- Folding arm of a 215 g quadcopter: carries a motor and is one of its front legs. 100,000 a year.
- Datum: pivot at the arm's top plane; outward, along, down.
- Post: leans 3°, its top outward and away from the motor, 58° from outward; 3.8 mm thick at the top, widening 3.6° a side. Swing 107°. The root turns on an 11 mm seat square to the post, 7.6 down, under a wave washer's 25 N.
- A sprung tooth, 5 mm high with 40° flanks, presses on the root's inner side, 1.7 down, with 6 to 13 N. It must hold both ends of the swing.
- Body deck: 9 down, as far as 22 along. Floor when folded: 39.3 down.
- Open stop: 4.2 mm pillar, at 11.1 outward, 5.1 along in the arm's coordinates. 10 N sideways at the motor.
- Motor: 8 outward, 76 along; 14.4 mm base, three M1.6 on a 9 mm circle, 19 mm bell starting 3.4 above the base's underside.
- Four 0.7 mm leads, hidden, leave beside the post. A 1.2 mm cover with two screws closes them in.

Leads must be laid in quickly and then vanish, so the arm is a channel open below, with 1.2 mm walls, moulded in ABS together with its leg. At the stop, 10 N x 70 mm bends a section of about 110 mm³, or 6 MPa. The side wall there can't stand alone: the stop has a lever of only 8 mm about the pivot, so it presses with 10 N x 76 mm / 8 mm, or 95 N, on a 1.2 mm wall that would hang free for 6.7 mm. Even if 13 mm of the wall shared this at half its height, it would bend at about 100 MPa, and ABS yields at about 40. So a rib 1.2 mm thick ties the wall to the hub behind the stop, on the side that the leads leave free. It lies 52° off the stop's push, and carries 95 N / cos 52°, or 154 N. On 1.2 x 5.8 mm, its least section, that is 22 MPa. The wall takes the rest lengthwise: 95 N x tan 52°, or 122 N, on 1.2 x 6.7 mm, which is 15 MPa.

The bore tapers by 3.6° a side, more than the post's 3° lean, so it still draws straight out of the mould. Around its 6.8 mm hub the root is hollow, and the leads run round there to a slot between the two notches for the spring's tooth.

The arm is 7.9 mm deep over the body's deck. Past 23 mm it is free to go deeper, and steps to 10.3 mm.

The motor sits 3 mm down in a 20 mm pod on a 1.5 mm floor, which leaves 0.4 mm under the bell. The motor's leads show for 3 mm, in a notch beside the bell. The leg beyond the pod tapers to a 7.4 x 3 mm foot.

The model, in build123d:

```python
"""Front left arm."""

import math
from typing import NamedTuple
from build123d import *

WALL = 1.2
DRAFT, BOSS_DRAFT, RIB_DRAFT = 1.0, 0.8, 0.6
GAP = 0.2  # at seams, and round pieces that lie inside others
PILOT_D = 1.35
CLEAR_D = 2.0


class Arm(NamedTuple):
    """An arm in its own frame: pivot at the origin, top at z = 0, lying along +y with its outer side toward +x."""
    pivot: tuple
    heading: int  # 1: folded toward the tail, -1: toward the nose
    motor: tuple
    swing: float
    beam: tuple
    step_y: float
    leg: bool
    lean: float  # of the hinge's axis from the vertical


FRONT = Arm((27.3, -20, 39.3), 1, (8, 76), 107, ((-3.4, 0), (4.6, -3), (9.7, 6, 18), (10.3, 76), (1.3, 76), (-3.4, 24, 40)), 23, True, 3)
LEAN_TOWARD = -58  # from +x, the way that the leg travels
ROOT_R, ROOT_H, ARM_DEPTH, ARM_PARTING, ARM_EDGE_R, POD_BLEND_R = 6, 7.9, 10.3, -4, 1.5, 5
POST_D = 3.8
POST_PLAY = 0.16
HUB_D = 6.8
STOP_RIB_TURN = 36  # from +x, toward the place where the open arm meets its stop
ROOT_ROOM_R = 4.55
ROOT_TOP = 1.7
LEAF = (17, 5, 0.25)
LEAF_PRELOAD = 0.35
LEAF_Z = -1.7
DETENT_DEPTH = 0.4
DETENT_ANGLE = 40
DETENT_BEND_R = 1.0
PLATE_Z = 0.85
POD_R, POD_H, POD_BEVEL, MOTOR_Z, POD_FLOOR, POD_ROOM_R = 10, 9.6, (1.2, 2.6), -3, 1.5, 7.7
COVER_Z = WALL - ROOT_H
LEG_X, LEG_TOP, LEG_FOOT = -1.2, (4.3, 8, 18.2), (3.7, 9, 12)  # half width, and its two edges beyond the motor
MOTOR_PCD = 9
SIDES = (1, -1)


def slope(degrees):
    return math.tan(math.radians(degrees))


def spot(u, v, w, axis):
    """A point of a sketch that lies across the axis, at w along it."""
    return Vector(*{"z": (u, v, w), "y": (u, w, v), "x": (w, u, v)}[axis])


def corners(points):
    """Each corner (u, v, radius) with the directions in which the outline comes and goes."""
    flat = [Vector(*p[:2]) for p in points]
    for k, p in enumerate(points):
        yield flat[k], (flat[k] - flat[k - 1]).normalized(), (flat[(k + 1) % len(flat)] - flat[k]).normalized(), p[2] if len(p) > 2 else 0


def outline(points, w=0, axis="z"):
    """A closed outline of lines, with an arc at each corner that has a radius."""
    runs = []
    for at, come, go, r in corners(points):
        half = math.radians(come.get_angle(go)) / 2
        reach = r * math.tan(half)
        run = [at - come * reach, at + (go - come).normalized() * r * (1 / math.cos(half) - 1), at + go * reach] if r else [at]
        runs.append([spot(p.X, p.Y, w, axis) for p in run])
    edges = []
    for run, following in zip(runs, runs[1:] + runs[:1]):
        edges += [Edge.make_three_point_arc(*run)] if len(run) == 3 else []
        edges.append(Edge.make_line(run[-1], following[0]))
    return Wire(edges)


def inset(points, by):
    """The same outline, that much further in."""
    turn = math.copysign(1, sum(a[0] * b[1] - a[1] * b[0] for a, b in zip(points, [*points[1:], points[0]])))
    moved = []
    for at, come, go, r in corners(points):
        at += Vector(-come.Y - go.Y, come.X + go.X) * (turn * by / (1 + come.dot(go)))
        moved.append((at.X, at.Y, r and max(r - by * turn * math.copysign(1, come.cross(go).Z), 0.2)))
    return moved


def rect(u0, u1, v0, v1, r=0):
    return [(u0, v0, r), (u1, v0, r), (u1, v1, r), (u0, v1, r)]


def tiers(points, *levels, axis="z"):
    """A solid through levels (w, inset), or (w, another outline)."""
    return Solid.make_loft([outline(by if isinstance(by, list) else inset(points, by), w, axis) for w, by in levels], ruled=True)


def drafted(points, w0, w1, draft=DRAFT, axis="z"):
    """An extrusion that has the outline at w0 and narrows toward w1."""
    return tiers(points, (w0, 0), (w1, abs(w1 - w0) * slope(draft)), axis=axis)


def rib(points, tip, root, axis="z"):
    """A rib that has the outline at its tip and widens toward its root."""
    return drafted(points, tip, root, -RIB_DRAFT, axis)


def pin(u, v, d, w0, w1, draft=BOSS_DRAFT, axis="z"):
    """A round pin or hole that has the diameter at w0 and narrows toward w1."""
    plane, length = Plane(spot(u, v, w0, axis), z_dir=spot(0, 0, w1 - w0, axis)), abs(w1 - w0)
    return Solid.make_cone(d / 2, d / 2 - length * slope(draft), length, plane) if draft else Solid.make_cylinder(d / 2, length, plane)


def pilot(u, v, mouth, floor, axis="z"):
    """The cored hole that a screw forms its thread in; only deep ones need draft."""
    return pin(u, v, PILOT_D, mouth, floor, 0.7 if abs(floor - mouth) > 3 else 0, axis)


def hole(u, v, d, w0, w1, axis="z"):
    return pin(u, v, d, w0, w1, 0, axis)


def brick(x0, x1, y0, y1, z0, z1):
    return Solid.make_box(abs(x1 - x0), abs(y1 - y0), abs(z1 - z0), Plane((min(x0, x1), min(y0, y1), min(z0, z1))))


def turned(x, y, degrees):
    return tuple(Vector(x, y).rotate(Axis.Z, degrees))[:2]


def hinge_frame(arm):
    """Leans what belongs to a hinge's axis, about the middle of its leaf."""
    return Pos(0, 0, LEAF_Z) * Rot(0, 0, LEAN_TOWARD) * Rot(0, arm.lean, 0) * Rot(0, 0, -LEAN_TOWARD) * Pos(0, 0, -LEAF_Z)


def on_axis(arm, z):
    """x and y of the hinge's axis at that height."""
    return turned((z - LEAF_Z) * slope(arm.lean), 0, LEAN_TOWARD)


def root_faces(arm):
    """Where the upper and the lower face of an arm's root cross the hinge's axis."""
    return -ROOT_R * slope(arm.lean), ROOT_R * slope(arm.lean) - ROOT_H


def post_cone(arm, play=0):
    """The post that an arm turns on, or its bore: tapered by more than it leans, so that both draw upright."""
    return hinge_frame(arm) * pin(0, 0, POST_D + play, PLATE_Z + 0.2, -ROOT_H - 0.5, -arm.lean - RIB_DRAFT)


def detent_notch(arm):
    """The tooth's seat in an arm's root, flared at the top to lead the leaf in."""
    seat = -ROOT_R + DETENT_DEPTH
    apex = seat + (DETENT_BEND_R + LEAF[2]) * (1 / math.cos(math.radians(DETENT_ANGLE)) - 1)
    half = [(x, (apex - x) / slope(DETENT_ANGLE)) for x in (-ROOT_R - 1, seat + 0.03)]
    vee = lambda deeper: [(x + deeper, y) for x, y in [*half, *[(x, -y) for x, y in reversed(half)]]]
    top, draft = root_faces(arm)[0], slope(arm.lean + DRAFT) / math.cos(math.radians(DETENT_ANGLE))
    levels = [(z, abs(z - LEAF_Z) * draft) for z in (-ROOT_H - 0.5, LEAF_Z, top - 0.8)] + [(top + 0.1, LEAF_PRELOAD + GAP)]
    return tiers(None, *[(z, vee(deeper)) for z, deeper in levels])


def beam_side(arm, y, outer):
    """x of the beam's straight outer or inner side at y."""
    (x0, y0, *_), (x1, y1, *_) = (arm.beam[2], arm.beam[3]) if outer else (arm.beam[5], arm.beam[4])
    return x0 + (x1 - x0) * (y - y0) / (y1 - y0)


def cover_screws(arm):
    return [(beam_side(arm, y, True) - WALL - 2.4, y) for y in (30, arm.motor[1] - 17)]


def wire_notch(arm):
    x, y = arm.motor
    return drafted(rect(x - 4.2, x - 0.4, y - 12.5, y - 7), MOTOR_Z - POD_FLOOR, 0.5, 0)


def leg_levels(arm):
    x, y = arm.motor
    return [(z, rect(x + LEG_X - half, x + LEG_X + half, y + y0, y + y1, 0.8)) for z, (half, y0, y1) in ((-arm.pivot[2], LEG_FOOT), (ARM_PARTING, LEG_TOP))]


def leg_pocket(arm):
    """The hollow in the leg's inner side."""
    x, y = arm.motor
    side = [(y + 10.5, ARM_PARTING - WALL), (y + LEG_TOP[2] - 1.45, ARM_PARTING - WALL), (y + 12.2, -31), (y + 10.1, -31), (y + 9.6, -POD_H - 1.5), (y + 10.5, -POD_H - 1.5)]
    return drafted(side, x + LEG_X - 5, x + LEG_X + 2.6, DRAFT, "x")


def pod_blend(arm, outer):
    """The hollow curve by which a side of the beam runs into the motor's pod."""
    (x, y), way, r = arm.motor, 1 if outer else -1, POD_BLEND_R - 0.12
    side = beam_side(arm, y - 13, outer)
    centre = Vector(side + way * r, y - math.sqrt((POD_R + r) ** 2 - (side + way * r - x) ** 2))
    on_pod = Vector(x, y) + (centre - Vector(x, y)).normalized() * (POD_R - 0.7)
    web = [(centre.X, centre.Y), (side - way * 0.7, centre.Y), (side - way * 0.7, y - POD_R + 1.4), (on_pod.X, on_pod.Y)]
    return drafted(web, -ROOT_H, -ARM_EDGE_R, 0).cut(*[pin(centre.X, centre.Y, 2 * POD_BLEND_R, ARM_PARTING, z, -DRAFT) for z in (0, -POD_H)])


arm = FRONT

x, y = arm.motor
beam, lean, hinge, faces, hub = list(arm.beam), slope(DRAFT), hinge_frame(arm), root_faces(arm), on_axis(arm, -ROOT_H)
underside = [(-10, -ROOT_H), (arm.step_y, -ROOT_H), (arm.step_y + 1.5, -ARM_DEPTH), (y - 8, -ROOT_H), (y + 2, -ROOT_H), (y + 2, -15), (-10, -15)]
pod = [(0, 0), (POD_R - 0.4, 0), (POD_R - 0.07, -0.4), (POD_R, ARM_PARTING), (POD_R - 0.06, -POD_H + POD_BEVEL[1]), (POD_R - POD_BEVEL[0], -POD_H), (0, -POD_H)]
channel = drafted(inset(beam, WALL), -ARM_DEPTH - 0.5, -WALL, RIB_DRAFT)
with BuildPart() as part:
    add(tiers(beam, (-ARM_DEPTH - 1, (ARM_DEPTH + 1 + ARM_PARTING) * lean), (ARM_PARTING, 0), (0, -ARM_PARTING * lean)))
    fillet([e for e in part.edges().group_by(Axis.Z)[-1] if 0 < e.center().Y < y - 1], ARM_EDGE_R)
    add(drafted(underside, -20, 30, 0, "x"), mode=Mode.SUBTRACT)
    add([hinge * pin(0, 0, 2 * ROOT_R, LEAF_Z, z, arm.lean + RIB_DRAFT) for z in faces])
    add([hinge * detent_notch(arm).rotate(Axis.Z, a) for a in (0, arm.swing)], mode=Mode.SUBTRACT)
    add([pod_blend(arm, outer) for outer in (True, False)])
    # The hollow, its hub and the wires' way out of the root
    add([channel - hole(0, 0, 2 * ROOT_R + 2, -ROOT_TOP, 0), pin(*hub, 2 * ROOT_ROOM_R, -ROOT_H - 0.1, -ROOT_TOP, RIB_DRAFT)], mode=Mode.SUBTRACT)
    add(pin(*hub, HUB_D, -ROOT_H, -ROOT_TOP + 0.1, -RIB_DRAFT))
    # A rib from the hub backs the side wall against the stop; it ends within the wall
    add(rib(rect(0, 12, -WALL / 2, WALL / 2), -ROOT_H, -WALL + 0.1).rotate(Axis.Z, STOP_RIB_TURN) & drafted(inset(beam, WALL / 2), -ARM_DEPTH, 0, 0))
    add([post_cone(arm, POST_PLAY), *[hinge * pin(0, 0, 2 * ROOT_R + 0.4, z, z + way, -10) for z, way in zip(faces, SIDES)]], mode=Mode.SUBTRACT)
    add(drafted(rect(-ROOT_R - 1, -ROOT_ROOM_R + 0.9, -1.6, 1.6), -ROOT_H - 0.1, LEAF_Z - LEAF[1] / 2 - 0.2).rotate(Axis.Z, arm.swing / 2), mode=Mode.SUBTRACT)
    for bx, by in cover_screws(arm):
        add(rib([(bx - 2, by - 2, 1.8), (bx + 2.9, by - 2), (bx + 2.9, by + 2), (bx - 2, by + 2, 1.8)], COVER_Z, -WALL + 0.1))
        add(pilot(bx, by, COVER_Z, -WALL - 0.2), mode=Mode.SUBTRACT)
    # Motor pod and leg
    add(Solid.revolve(Face(outline(pod, 0, "y")), 360, Axis.Z).translate((x, y, 0)))
    if arm.leg:
        add(tiers(None, *leg_levels(arm)))
        add(leg_pocket(arm), mode=Mode.SUBTRACT)
    add([pin(x, y, 2 * (POD_R - WALL), 0, MOTOR_Z, DRAFT), pin(x, y, 2 * POD_ROOM_R, -POD_H, MOTOR_Z - POD_FLOOR, DRAFT)], mode=Mode.SUBTRACT)
    add(channel & brick(-20, 30, y - 12, y, -15, MOTOR_Z - POD_FLOOR), mode=Mode.SUBTRACT)
    add(wire_notch(arm), mode=Mode.SUBTRACT)
    with Locations((x, y, MOTOR_Z - POD_FLOOR / 2)):
        Cylinder(2.2, POD_FLOOR, mode=Mode.SUBTRACT)
        with PolarLocations(MOTOR_PCD / 2, 3, 90):
            Cylinder(CLEAR_D / 2, POD_FLOOR, mode=Mode.SUBTRACT)

result = part.part
```
